Seen from outside, this part is the lower of two drawer faces in a round, waisted cabin. It moves with the drawer.

Datum: floor level on the cabin's axis, y outward.
- Outer surface: turned about the axis, its profile an arc through radius 235 at 287 high, 217 at 630 and 225 at 895.
- Opening in the fixed frame: half-width 150 at 345 high, before the lower corners are rounded to 15, and 135 at 540, lower edge 334 high in the middle. These sizes hold at y 190; the opening narrows outward by 1 degree.
- The upper drawer's face begins at 576 at y 190; its lower edge rises outward by 1 degree.
- Drawer tub: an upright plastic end wall. Screws come from inside it at x ±50, meeting this part at y 191, 399 high, and y 193, 518 high.
- Even gaps of about 2 mm all round, no screws on the outside.
- Loads: closing at up to 50 N, and 100 N down on the top edge.
- 2,000 a year.

The tub's end is nearly flat and the cabin's skin is round, so the distance between them varies. Four bosses bridge it, about 26 mm long at the bottom and 17 mm at the top. Tapping screws enter them from inside the tub, and the outside stays free of screws. But where they meet the skin, the bosses are about 3 mm thick round the pilot hole, and a painted face allows only about 1.8 mm (60% of the wall), so on the full wall four sink marks would show. So each pilot hole runs 1 mm into the skin, and so does a groove 2 mm wide round each boss. The largest circle that fits into the root is then about 2 + 3²/(4 × 2) = 3.1 mm across, much as under a 1.8 mm rib (3.3 mm); on the full wall it would be 3 + 3²/(4 × 3) = 3.8 mm. A groove alone would leave the root thick on the hole's side.

With 100 N on the top edge, about 25 mm outside the screws, the upper pair is pulled by 100 × 25/119 = 21 N. Plastic threads hold that easily.

The part is moulded in ABS with a 3 mm wall and painted to match the cabin. It draws outward, so edges have 1 degree of draft and bosses 0.6. Two hoop ribs, 5 mm high, stiffen the broad skin between the screws.

Its outline stays 2 mm inside the frame's opening. The drawer can sit slightly off without rubbing.

The top edge is slightly bowed, to keep the gap to the upper face even. That face's edge rises outward by 1 degree, this one falls by 1 degree for its draft, and the skin curves from y 173 at the sides to 218 in the middle. With a straight top edge the gap would grow from 1.4 mm at the sides to 3.0 mm in the middle. Bowed, the edge lies 573.7 high at the sides and 574.5 in the middle of the outer skin, and so stays 2 mm below the upper face all along.

The model, in CadQuery:

```python
"""Lower front."""

import math
import cadquery as cq

WALL = 3
DRAFT, FINE_DRAFT = 1, 0.6
FAR = 300
CABIN_Z, CABIN_R = 287, 235
WAIST_Z, WAIST_R = 630, 217
SHOULDER_Z = 895
SHOULDER_R = 225
TOP_Z = 940
DOOR_FOOT, DOOR_WAIST, DOOR_HEAD = (149, 345), (134, 540), (154, 860)
DOOR_LOW_Z, DOOR_SPLIT_Z, DOOR_HIGH_Z = 335, 575, 846
DOOR_CORNER_R, DOOR_GAP = 14, 2
BOSS_D, BOSS_HOLE = 8.4, 3.2
GROOVE_D, ROOT_WALL = 13.4, 2  # the skin is thinned at the bosses' roots, against sink marks
RIB_T, RIB_H = 1.8, 5
DECK_ZS = (332, 578)
CRADLE_Z = 12.5
CRADLE_T = 2
SKID_H = 2.8
BIN_Z = CRADLE_Z + CRADLE_T + SKID_H
BIN_HS = (219, 241)
BIN_END_Y = 194
BIN_SCREW_X = 50
BIN_SCREW_INSET = 50
SIDES = (-1, 1)


def slope(degrees):
    return math.tan(math.radians(degrees))


def across(y):
    """The upright plane at y: its axes are the product's X and Z, its normal points to -Y."""
    return cq.Workplane("XZ", origin=(0, y, 0))


def rounds(seats, d, length, draft):
    """Round bosses or holes that run from their seats to +Y; draft widens them."""
    far_d = d + 2 * length * slope(draft)
    cones = [cq.Solid.makeCone(d / 2, far_d / 2, length, cq.Vector(*seat), cq.Vector(0, 1, 0)) for seat in seats]
    return cq.Workplane(obj=cq.Compound.makeCompound(cones))


def drafted(outline, grow=0):
    """outline(y, grow) drawn from y 130 to y 250, narrowing outward; grow holds at y 190."""
    ends = ((130, grow + 60 * slope(DRAFT)), (250, grow - 60 * slope(DRAFT)))
    return cq.Workplane(obj=cq.Solid.makeLoft([outline(y, g) for y, g in ends], True))


def on_arc(points, z):
    """The first coordinate at height z of the arc through three points."""
    a, b, c = (complex(*p) for p in points)
    w = (c - a) / (b - a)
    centre = a + (b - a) * (w - abs(w) ** 2) / (w - w.conjugate())
    return centre.real + math.copysign(math.sqrt(abs(a - centre) ** 2 - (z - centre.imag) ** 2), b.real - centre.real)


def cabin_r(z):
    return on_arc(((CABIN_R, CABIN_Z), (WAIST_R, WAIST_Z), (SHOULDER_R, SHOULDER_Z)), z)


def cabin_depth(x, z):
    return math.sqrt(cabin_r(z) ** 2 - x ** 2)


def cabin_body(inset):
    """The waisted drum. The outer one has a bevelled hem; inner ones run past it."""
    low, high = CABIN_Z - 10 * bool(inset) - inset, TOP_Z + inset
    foot, waist, head = [(cabin_r(z) - inset, z) for z in (low, WAIST_Z, high)]
    return (
        cq.Workplane("XZ")
        .moveTo(*foot)
        .threePointArc(waist, head)
        .lineTo(0, high)
        .lineTo(0, low + 1)
        .lineTo(foot[0] - 8, low + 1)
        .close()
        .revolve(360, (0, 0, 0), (0, 1, 0))
    )


def door_outline(y, grow):
    def left(point):
        return -point[0], point[1]

    outline = (
        across(y)
        .moveTo(*DOOR_FOOT)
        .threePointArc(DOOR_WAIST, DOOR_HEAD)
        .threePointArc((0, DOOR_HIGH_Z), left(DOOR_HEAD))
        .threePointArc(left(DOOR_WAIST), left(DOOR_FOOT))
        .threePointArc((0, DOOR_LOW_Z), DOOR_FOOT)
        .close()
        .val()
    )
    return outline.fillet2D(DOOR_CORNER_R, outline.Vertices()).offset2D(grow)[0]


def below_upper(y, grow):
    """All below the gap to the upper front, at y 190. The edge is bowed, so that on the round skin it follows the other's, which rises outward."""
    top = DOOR_SPLIT_Z - DOOR_GAP / 2 + grow
    left, middle, right = [(x, top + 2 * (cabin_depth(x, DOOR_SPLIT_Z) - 190) * slope(DRAFT)) for x in (-DOOR_WAIST[0], 0, DOOR_WAIST[0])]
    return (
        across(y)
        .moveTo(*left)
        .threePointArc(middle, right)
        .lineTo(FAR, right[1])
        .lineTo(FAR, 0)
        .lineTo(-FAR, 0)
        .lineTo(-FAR, left[1])
        .close()
        .val()
    )


def rib(z):
    """Hoop rib on the inside of the cabin's skin"""
    r = cabin_r(z) - WALL
    return (
        cq.Workplane("XZ")
        .polyline([(r - RIB_H, z - RIB_T / 3), (r + 2, z - RIB_T * 0.57), (r + 2, z + RIB_T * 0.57), (r - RIB_H, z + RIB_T / 3)])
        .close()
        .revolve(360, (0, 0, 0), (0, 1, 0))
        .intersect(cq.Workplane(origin=(0, 180, 0)).box(2 * FAR, FAR, 2 * FAR, centered=(True, False, False)))
    )


def bin_end_y(drawer, height):
    return BIN_END_Y - (BIN_HS[drawer] - height) * slope(DRAFT)


drawer = 0
seats = [(s * BIN_SCREW_X, bin_end_y(drawer, h + BOSS_D / 2), DECK_ZS[drawer] + BIN_Z + h)
         for h in (BIN_SCREW_INSET, BIN_HS[drawer] - BIN_SCREW_INSET) for s in SIDES]

# Screw bosses that run from their seats into the cabin's skin, their pilot holes, and the grooves round their roots
posts = rounds(seats, BOSS_D, 40, FINE_DRAFT)
# Hole and groove both run into the skin, so that the root is thin on either side
root = cabin_body(ROOT_WALL)
pilots = rounds(seats, BOSS_HOLE, 40, -FINE_DRAFT).intersect(root)
grooves = rounds(seats, GROOVE_D, 40, -FINE_DRAFT).intersect(root)

inside = cabin_body(WALL).union(grooves).cut(posts)
for dz in (90, 150):
    inside = inside.cut(rib(DECK_ZS[drawer] + dz))

result = (
    cabin_body(0)
    .intersect(drafted(door_outline, -DOOR_GAP / 2))
    .intersect(drafted(below_upper))
    .cut(inside)
    .cut(pilots)
)
```
